When a toy's leg is held, its final gear must ride over this part; otherwise this part turns the crankshaft with up to 28 mN·m. Take the gear's contact face as zero, positive toward the left crank. The gear, 3 mm wide with a 4.9 mm bore, lies on the negative side with six 45° dogs, 2 mm wide and 0.6 mm high, at 3.9 mm radius. Behind it are a 4 N spring with a 5 mm inside diameter and a collar whose nose ends at −5.2 mm. On the positive side a passing pinion leaves 6.9 mm of radius, the gearbox has a 4.9 mm bearing bore from 4.1 to 5.9 mm, and the crank's face stands at 6.1 mm. The shaft is 2.5 mm hexagon bar. The gear is acetal and the case ABS, both greased; yearly need, 100,000.

One acetal moulding does three jobs: clutch face, bearing for the gear and bearing for the shaft. Acetal runs in the ABS case with little wear. Against the gear, acetal on acetal, it would wear fast if dry, so the grease is needed there; the two rub only when the clutch slips.

The disc is 11.6 mm across, inside the pinion's limit, and 2 mm thick. Six conical pockets match the dogs with a little room. At slip they share 28/3.9 = 7 N.

On the gear side a bush runs to −5 mm. It carries the gear and guides the spring, and stops 0.2 mm short of the collar. On the other side a 6.6 mm hub ends 0.2 mm from the case. A 4.8 mm bush then runs through the bearing and butts on the crank, which takes the spring's thrust.

The hexagon bore is 2.6 mm across flats, so the disc slides on the bar but turns with it.

The model, in build123d:

```python
"""Clutch disc. Z = 0 is the face on the gear. One bush carries the gear; the other runs in the gearbox and butts on the left crank."""

import math
from build123d import *

UP = (Align.CENTER, Align.CENTER, Align.MIN)


def tan(degrees):
    return math.tan(math.radians(degrees))


DRAFT = 1
RIB_DRAFT = 0.6
FIT = 0.1  # between mouldings that sit in each other
LEAD_IN = 0.3
CRANK_Z = 11.6
FACE_W = 3
GEAR_Z = 2.5
HEX_AF = 2.5
CLUTCH_D = 11.6
CLUTCH_T = 2
CLUTCH_END = 9.4
CLUTCH_HUB_D = 6.6
BUSH_END = 0.5
BUSH_D = 4.8
DOGS, DOG_R, DOG_D, DOG_H = 6, 3.9, 2, 0.6


def post(at, d, bottom, top, draft=0, mode=Mode.ADD):
    """A round boss or hole along Z, d across at its bottom. A positive draft narrows it upward."""
    with Locations((*at, bottom)):
        if draft:
            Cone(d / 2, d / 2 - (top - bottom) * tan(draft), top - bottom, align=UP, mode=mode)
        else:
            Cylinder(d / 2, top - bottom, align=UP, mode=mode)


def lead_in(at, d, z, way, size=LEAD_IN):
    """Chamfers the mouth of a hole at z; way is +1 where the hole runs up from it."""
    with Locations(Pos(*at, z) * Rot(0 if way > 0 else 180, 0, 0)):
        Cone(d / 2 + size, d / 2 - size, 2 * size, align=UP, mode=Mode.SUBTRACT)


def hexagon(across, bottom, top, mode=Mode.ADD, at=(0, 0), turn=0):
    """A prism along Z, with a corner on X unless it is turned."""
    with BuildSketch(Plane.XY.offset(bottom)) as section:
        with Locations(at):
            RegularPolygon(across / 2, 6, major_radius=False, rotation=turn)
    extrude(section.sketch, top - bottom, mode=mode)


def hexagon_bore(bottom, top):
    """Slides on the crankshaft, and turns with it."""
    hexagon(HEX_AF + FIT, bottom, top, Mode.SUBTRACT)
    lead_in((0, 0), HEX_AF + FIT, bottom, 1)
    lead_in((0, 0), HEX_AF + FIT, top, -1)


def dogs(z, room=0, mode=Mode.ADD, turn=0):
    with Locations((0, 0, z)), PolarLocations(DOG_R, DOGS, turn):
        Cone(DOG_D / 2 + room, DOG_D / 2 - DOG_H, DOG_H + room, align=UP, mode=mode)


inner, hub, end = (z - GEAR_Z - FACE_W for z in (BUSH_END, CLUTCH_END, CRANK_Z))
with BuildPart() as disc:
    post((0, 0), CLUTCH_D, 0, CLUTCH_T, DRAFT)
    post((0, 0), CLUTCH_HUB_D, CLUTCH_T, hub, DRAFT)
    post((0, 0), BUSH_D, hub, end)
    post((0, 0), BUSH_D - FIT, inner, 0, -RIB_DRAFT)
    dogs(0, FIT / 4, Mode.SUBTRACT)
    hexagon_bore(inner, end)

result = disc.part
```
